- Closes the inner end of a drone's detachable wing panel and holds the fittings that meet the centre wing.
- Datum: the section's nose, x aft, z up. Chord 285 mm. Arcs from the nose, joined by 2 mm flats, above: R5 47°, R24 24°, R160 15°, R520 4°, R520 9°; below: R5 62°, R42 22°, R540 6°, R540 2.5°; then straight.
- The skins are 0.5 mm thick and lie on its edge.
- Through it pass a 22 mm spar (x 80, z 3.6), an 8 mm spar (180, 2), a servo plug 12 × 7 mm (123, 3) and a lock tongue 12 × 4.76 mm (157, 3).
- The tongue has a shoulder 20 mm wide on the panel's side, its corners rounded to 1 mm. It pulls toward the centre wing with up to 50 N.
- The spars carry the bending.
- 40 a year.

This rib is a jig as much as a part: if its holes are true to one another, the panel slides home. A laser gives that in one cut, so I make it flat, from 3 mm birch plywood, which also bonds well to skins, foam and carbon.

The outline lies 0.6 mm inside the wing's surface, for the skin and a 0.1 mm glue line. It stops 14 mm short of the trailing edge, where the section is too thin to be useful. Every fitting has 0.1 mm of glue all round, so the spar's hole is 22.2 mm. Above and below it 5 mm of wood remain.

The tongue pulls by its shoulder, not by its glue. Between its rounded corners and the hole, its two ears press on 28 mm², so 50 N gives 1.8 MPa. Ahead of the spar nothing passes, and a slot 36 × 16 mm takes out wood there.

CAD program (build123d, mm):

```python
"""Joint rib."""

import math
from collections import namedtuple
from functools import cache
from build123d import *

GLUE = 0.1  # epoxy bond line
SKIN = 0.5
PLY = 3
Foil = namedtuple("Foil", "upper lower chord rib_short")
WING = Foil(((5, 47), (24, 24), (160, 15), (520, 4), (520, 9)), ((5, 62), (42, 22), (540, 6), (540, 2.5)), 285, 14)
LAND = 2  # the flat between two arcs
SPAR_X = 80
SPAR_Z = 3.6
SPAR_D = 22
REAR_X = 180
REAR_Z = 2
REAR_D = 8
POWER_WAY, SIGNAL_WAY, WING_TONGUE = (37, 3), (123, 3), (157, 3)  # x, z
LOCK_W = 12
LOCK_T = 4.76
PLUG_W = 12
PLUG_H = 7
WING_SPARS = ((SPAR_X, SPAR_Z, SPAR_D), (REAR_X, REAR_Z, REAR_D))
Control = namedtuple("Control", "foil te_x chord mid pitch bays travel spar riblet_x end_gap")
AILERON = Control(WING, WING.chord, 72, 1108, 124, 5, (-20, 15), WING_SPARS[1], 155, 2)
HINGE_HOLE = 2.05
LUG_R = 3.8


def polar(radius, angle):
    return Vector(radius * math.cos(math.radians(angle)), 0, radius * math.sin(math.radians(angle)))


def foil_side(arcs, way, stretch=0.0, inset=0.0):
    """Start, middle and end of each arc of a section's upper (way 1) or lower (-1) side. A longer chord lengthens the flat at the crown."""
    at, heading, out = Vector(), 90, []
    for k, (radius, angle) in enumerate(arcs):
        centre = at + polar(radius, heading - 90) + Vector(stretch * (k == len(arcs) - 1), 0, 0)
        out.append([centre + polar(radius - inset, heading + 90 - angle * f) for f in (0, 0.5, 1)])
        heading -= angle
        at = centre + polar(radius, heading + 90) + polar(LAND, heading)
    return [[Vector(p.X, 0, way * p.Z) for p in arc] for arc in out]


def foil_z(foil, way, x, chord, inset=0.0):
    """Height of the upper or lower rear flat at x."""
    arcs = foil.upper if way > 0 else foil.lower
    end = foil_side(arcs, way, chord - foil.chord, inset)[-1][2]
    return end.Z - way * (x - end.X) * math.tan(math.radians(arcs[-1][1]))


def foil_runs(foil, chord, inset=0.0, end=None, at=(0, 0, 0)):
    """A section's lines (two points) and arcs (three), from the lower trailing edge round the nose to the upper one."""
    upper, lower = (foil_side(arcs, way, chord - foil.chord, inset) for arcs, way in ((foil.upper, 1), (foil.lower, -1)))
    arcs = [arc[::-1] for arc in lower[:0:-1]] + [[lower[0][2], upper[0][0], upper[0][2]]] + upper[1:]
    first, last = (Vector(end or chord, 0, foil_z(foil, way, end or chord, chord, inset)) for way in (-1, 1))
    runs = [run for before, arc in zip([[first], *arcs], arcs) for run in ([before[-1], arc[0]], arc)] + [[arcs[-1][-1], last]]
    return [[point + at for point in run] for run in runs]


def edges_of(runs):
    return [Edge.make_line(*run) if len(run) == 2 else Edge.make_three_point_arc(*run) for run in runs]


def foil_edges(foil, chord, inset=0.0, end=None, at=(0, 0, 0)):
    return edges_of(foil_runs(foil, chord, inset, end, at))


def foil_face(foil, chord, inset=0.0, end=None, at=(0, 0, 0)):
    edges = foil_edges(foil, chord, inset, end, at)
    return Face(Wire([*edges, Edge.make_line(edges[-1] @ 1, edges[0] @ 0)]))


def wedge(control):
    """Half the angle between a control surface's flats."""
    return (control.foil.upper[-1][1] + control.foil.lower[-1][1]) / 2


def nose_radius(control):
    foil, half = control.foil, math.radians(wedge(control))
    edge = foil_z(foil, 1, foil.chord, foil.chord) - foil_z(foil, -1, foil.chord, foil.chord)
    return edge / 2 * math.cos(half) + control.chord * math.sin(half)


def hinge_place(control, y=None):
    """On the hinge line, x toward the trailing edge."""
    foil = control.foil
    edge_z = (foil_z(foil, 1, foil.chord, foil.chord) + foil_z(foil, -1, foil.chord, foil.chord)) / 2
    return Pos(control.te_x, control.mid if y is None else y, edge_z) * Rot(0, wedge(control) - foil.lower[-1][1], 0) * Pos(-control.chord, 0, 0)


def spar_holes(mode=Mode.ADD):
    for x, z, d in WING_SPARS:
        with Locations((x, z)):
            Circle(d / 2 + GLUE, mode=mode)


def rib_outline(foil, chord, edge=0.0):
    return Plane.XZ.to_local_coords(foil_face(foil, chord, SKIN + GLUE, chord - foil.rib_short, (edge, 0, 0)))


def root_holes(plug, tongue):
    with Locations(plug):
        Rectangle(PLUG_W + 2 * GLUE, PLUG_H + 2 * GLUE, mode=Mode.SUBTRACT)
    with Locations(tongue):
        Rectangle(LOCK_W + 2 * GLUE, LOCK_T + 2 * GLUE, mode=Mode.SUBTRACT)


def hinge_end(control, lug):
    """The hinge wire's hole in a rib; inside the bay the rib ends in a lug."""
    place = hinge_place(control)
    with Locations(Pos(place.position.X, place.position.Z) * Rot(0, 0, -place.orientation.Y)):
        if lug:
            with Locations((-nose_radius(control) - 1, 0)):
                Rectangle(200, 100, align=(Align.MIN, Align.CENTER), mode=Mode.SUBTRACT)
            Rectangle(nose_radius(control) + 2, 2 * LUG_R, align=(Align.MAX, Align.CENTER))
            Circle(LUG_R)
        Circle(HINGE_HOLE / 2, mode=Mode.SUBTRACT)


@cache
def make_wing_rib(chord=WING.chord, kind="centre"):
    """kind: centre, root or outer"""
    with BuildPart() as rib:
        with BuildSketch(Plane.XZ):
            add(rib_outline(WING, chord))
            spar_holes(Mode.SUBTRACT)
            with Locations(POWER_WAY):
                SlotOverall(36, 16, mode=Mode.SUBTRACT)
            if kind == "root":
                root_holes(SIGNAL_WAY, WING_TONGUE)
            else:
                with Locations(((SPAR_X + REAR_X) / 2 + 4, SIGNAL_WAY[1])):
                    SlotOverall(66, 16, mode=Mode.SUBTRACT)
            if kind == "outer":
                hinge_end(AILERON, False)
            if chord > WING.chord + 20:
                with Locations(((REAR_X + chord - 72) / 2, 1)):
                    SlotOverall(chord - 96 - REAR_X, 9, mode=Mode.SUBTRACT)
        extrude(amount=PLY / 2, both=True)
    return rib.part


result = make_wing_rib(kind='root')
```
